The ball retainer of a thin, oval-bent bearing can creep out of one side as the bearing runs at up to 5,000 r/min. Something at that side has to stop it. 3,000 are needed a year.

Measured from the bearing's front face and the shaft's axis:
- The retainer is a plastic ring, 40.3 to 44.3 mm in diameter; its back lies 0.3 mm inside the face.
- The shaft's oval seat, 36.16 by 34.92 mm, runs on through the guard's place.
- A shaft collar, 38 mm across, ends 0.5 mm ahead of the face. The bearing's inner ring closes the gap from the other side.
- The bearing's outer ring turns at another speed; its inside comes in to 46.0 mm on the short axis.
- The load is only the retainer's light push, in grease, at up to 80 °C.

A flat washer does this job, held between the collar and the bearing's inner ring. It is laser cut from 0.5 mm stainless 304 sheet, which fills the gap and needs no press tool for 3,000 a year; tumbling takes off the burr.

The outside is 43.5 mm. That covers 1.6 mm of the retainer's 2 mm width and, with the washer centred, leaves 1.2 mm to the outer ring, which turns at another speed.

The bore is a plain circle of 36.4 mm. It passes over the long axis of the oval seat with 0.12 mm a side, so the washer needs no set angle, and when centred it rests on 0.8 mm of the collar.

The model, in CadQuery:

```python
"""Retainer guard."""

import cadquery as cq

GUARD_D, GUARD_BORE, GUARD_T = 43.5, 36.4, 0.5

result = (
    cq.Workplane("XY")
    .circle(GUARD_D / 2)
    .circle(GUARD_BORE / 2)
    .extrude(GUARD_T)
)
```
